- Smooths the water's way into an underwater thruster and covers a turning shaft end.
- Datum: the front face of the motor's hub, z forward; the hub is 40 mm in diameter.
- Fixing points on the hub: two recesses 7.5 mm wide and 1 mm deep, at y = ±13.3, each with a pilot hole that ends 8 mm below the front face, for a 2.2 x 9.5 mm tapping screw with a 4.2 mm head.
- Inside: a collar 10 mm in diameter reaches z = 7.2, and the shaft z = 8.
- A 5.5 mm cable rises through the hub at x = 11.5, bends outward on a 17 mm radius and leaves toward +x.
- Salt water, weed, knocks. It comes off to reach the collar.
- 1,200 a year, six to a vehicle.

The screws have to be reached from the front without heads in the flow. Two bosses inside the cone stand on the hub, and 4.8 mm wells run down to them from the outer surface. The heads sit 1.5 mm above the hub, so the 9.5 mm screws use the full depth of the pilots. The bosses enter the hub's recesses and so locate the cone.

It is a polycarbonate moulding with a 2.2 mm wall. The outside starts at a radius of 19.8, almost flush with the hub, and closes to a rounded tip 34 mm ahead. The hollow leaves room for collar and shaft. By itself, each boss would stand only 0.7 mm from the wall at the rim and meet it 6 mm further up, so the mould's steel between them would run out to a feather edge and soon break. A web 6 mm wide therefore fills this gap from the rim up, and joins boss and wall. Beside it, the steel reaches only 0.6 mm in behind the boss. The plastic between well and outer surface is 4 mm thick there, so a shallow sink mark may show on the outside.

The cable leaves through a notch in the +x side, open at the rim, so the cone can come off without unthreading the cable. The notch narrows to 6.6 mm toward its rounded end, and this taper frees it from the mould.

The model, in CadQuery:

```python
"""Nose cone. The hub's front face lies at z = 22, and the cable leaves along +X."""

import cadquery as cq

CLEAR = {2: 2.4, 2.5: 2.9, 3: 3.4, 4: 4.5}
HUB_TOP = 22
CONE_R, CONE_WALL, NOSE_TIP, NOSE_SEAM = 19.8, 2.2, 56, 0.15
NOSE_SCREW_R, NOSE_BOSS, NOSE_PILOT, NOSE_SEAT, NOSE_WEB = 13.3, 7.2, 1, 2.5, 6
CABLE_R, CABLE_NOTCH, CABLE_NOTCH_TOP = 11.5, 6.6, 38.5
SCREWS = [(0, NOSE_SCREW_R), (0, -NOSE_SCREW_R)]


def ogive(rim, tip, inset=0.0):
    """A cone's outside, or the hollow in it, as a solid."""
    radius, nose = CONE_R - inset, 2.5 - inset / 2
    foot, edge = cq.Vector(0, 0, rim), cq.Vector(radius, 0, rim)
    shoulder, top = cq.Vector(nose, 0, tip - 1.1 - inset), cq.Vector(0, 0, tip - inset)
    section = cq.Wire.assembleEdges(
        [
            cq.Edge.makeLine(foot, edge),
            cq.Edge.makeTangentArc(edge, cq.Vector(-0.03, 0, 1), shoulder),
            cq.Edge.makeTangentArc(top, cq.Vector(1, 0, 0), shoulder),
            cq.Edge.makeLine(top, foot),
        ]
    )
    return cq.Workplane("XZ").newObject([section]).toPending().revolve(360, (0, 0, 0), (0, 1, 0))


def cable_notch():
    half = CABLE_NOTCH / 2
    return (
        cq.Workplane("YZ")
        .workplane(offset=CABLE_R - 2)
        .polyline(
            [
                (half + 0.6, HUB_TOP - 1),
                (half, CABLE_NOTCH_TOP),
                (-half, CABLE_NOTCH_TOP),
                (-half - 0.6, HUB_TOP - 1),
            ]
        )
        .close()
        .extrude(CONE_R)
        .edges("|X and >Z")
        .fillet(half - 0.3)
    )


def nose_bosses():
    base = cq.Workplane("XY", origin=(0, 0, HUB_TOP - NOSE_PILOT))
    bosses = base.pushPoints(SCREWS).circle(NOSE_BOSS / 2).extrude(NOSE_TIP - HUB_TOP, taper=-0.6)
    webs = (  # webs to the wall, which spare the mould a feather edge
        base.pushPoints([(0, (NOSE_SCREW_R + CONE_R) / 2), (0, -(NOSE_SCREW_R + CONE_R) / 2)])
        .rect(NOSE_WEB, CONE_R - NOSE_SCREW_R)
        .extrude(NOSE_TIP - HUB_TOP, taper=-0.6)
    )
    pilots = base.pushPoints(SCREWS).circle(NOSE_BOSS / 2).extrude(NOSE_PILOT + NOSE_SEAM)
    return (
        bosses.union(webs)
        .intersect(ogive(HUB_TOP + NOSE_SEAM, NOSE_TIP, CONE_WALL / 2))
        .union(pilots)
    )


rim, seat = HUB_TOP + NOSE_SEAM, HUB_TOP - NOSE_PILOT + NOSE_SEAT
seats = (
    cq.Workplane("XY", origin=(0, 0, seat))
    .pushPoints(SCREWS)
    .circle(2.4)
    .extrude(NOSE_TIP - seat, taper=-0.6)
)
holes = (
    cq.Workplane("XY", origin=(0, 0, HUB_TOP - NOSE_PILOT - 1))
    .pushPoints(SCREWS)
    .circle(CLEAR[2] / 2)
    .extrude(NOSE_TIP - HUB_TOP)
)
nose = (
    ogive(rim, NOSE_TIP)
    .cut(ogive(rim, NOSE_TIP, CONE_WALL))
    .union(nose_bosses())
    .cut(cable_notch())
    .cut(seats)
    .cut(holes)
)

result = nose
```
